A hand-turned pinion lifts and lowers the drill head of a magnetic drill through this part, which rides on the head's slide. Heights are from the slide's lower end.
- Pinion: 13 teeth, module 1.5, 20°, shifted out by 0.45 mm, 16 mm wide.
- Its axis is at height 177.5 with the slide down and 22.5 with the slide up.
- The part lies in a groove 14.4 mm wide, whose floor is 24.9 mm from the pinion's axis.
- Screws: two M6 through the groove's floor, at heights 34 and 161.
- Force along the teeth: up to 2.5 kN.
- Allow 0.2 mm between the pitch lines for tolerances.
- It gets chips and cutting fluid, and hardly any grease. 3,000 a year.

The pinion sets the teeth: module 1.5, a pitch of 4.71 mm. The pitch line falls at 24.9 − 9.75 − 0.45 − 0.2 = 14.5 mm from the groove's floor, and with 1.5 mm of tooth above it the bar is 16 mm thick. It is 14 mm wide, to drop into the groove.

The length is 190 mm, from height 7 to 197. That leaves 15.5 mm of rack beyond the pinion's axis at the top of the travel and 19.5 mm at the bottom.

With 2.5 kN on the tip of one tooth, the 3.7 mm root sees about 270 MPa. C45 bright bar bears that, and the teeth are induction hardened against wear from chips. The M6 threads are blind, 8.8 mm deep, so the drill's point stops 1.3 mm short of the tooth roots. Blackening gives light rust protection.

CAD program (FreeCAD, mm):

```python
"""Rack, from the middle of its back's lower edge, which is at height 7 on the slide; the teeth face +X.

CAPSTAN_Z and RACK_Z are taken with the slide down, from 42 mm below its lower end.
"""

from math import pi, radians, tan

import FreeCAD as App
import Part
from FreeCAD import Vector

PITCH = {3: 0.5, 4: 0.7, 5: 0.8, 6: 1, 10: 1.5}
CAPSTAN_Z = 219.5
m = 1.5  # module of the feed pinion
RACK_PITCH = pi * m
RACK_W, RACK_T, RACK_L, RACK_Z, RACK_GAPS, BACKLASH = 14, 16, 190, 49, 40, 0.06
RACK_FIRST = (CAPSTAN_Z - RACK_Z + RACK_PITCH / 2) % RACK_PITCH
RACK_SCREWS = (27, 154)
SCREW_D, SCREW_DEPTH = 6, 8.8


def tapped(d, depth):
    """A tapped hole from the origin along X, with the drill that goes first."""
    drill_r = (d - PITCH[d]) / 2
    drill_depth = depth + 1.6 * PITCH[d]
    x_axis = Vector(1, 0, 0)
    thread = Part.makeCylinder(d / 2, depth, Vector(0, 0, 0), x_axis)
    drill = Part.makeCylinder(drill_r, drill_depth, Vector(0, 0, 0), x_axis)
    tip = Part.makeCone(drill_r, 0, drill_r * tan(radians(20)), Vector(drill_depth, 0, 0), x_axis)
    return thread.multiFuse([drill, tip])


def width(up):
    return RACK_PITCH / 4 + BACKLASH / 2 + up * tan(radians(20))


root = RACK_T - m - 1.25 * m
profile = [(0, 0), (RACK_T, 0)]
for k in range(RACK_GAPS):
    z = RACK_FIRST + k * RACK_PITCH
    profile += [
        (RACK_T, z - width(m)),
        (root, z - width(-1.25 * m)),
        (root, z + width(-1.25 * m)),
        (RACK_T, z + width(m)),
    ]
profile += [(RACK_T, RACK_L), (0, RACK_L), (0, 0)]

outline = Part.makePolygon([Vector(x, -RACK_W / 2, z) for x, z in profile])
rack = Part.Face(outline).extrude(Vector(0, RACK_W, 0))
for z in RACK_SCREWS:
    rack = rack.cut(tapped(SCREW_D, SCREW_DEPTH).translated(Vector(0, 0, z)))

result = rack
Part.show(result)
```
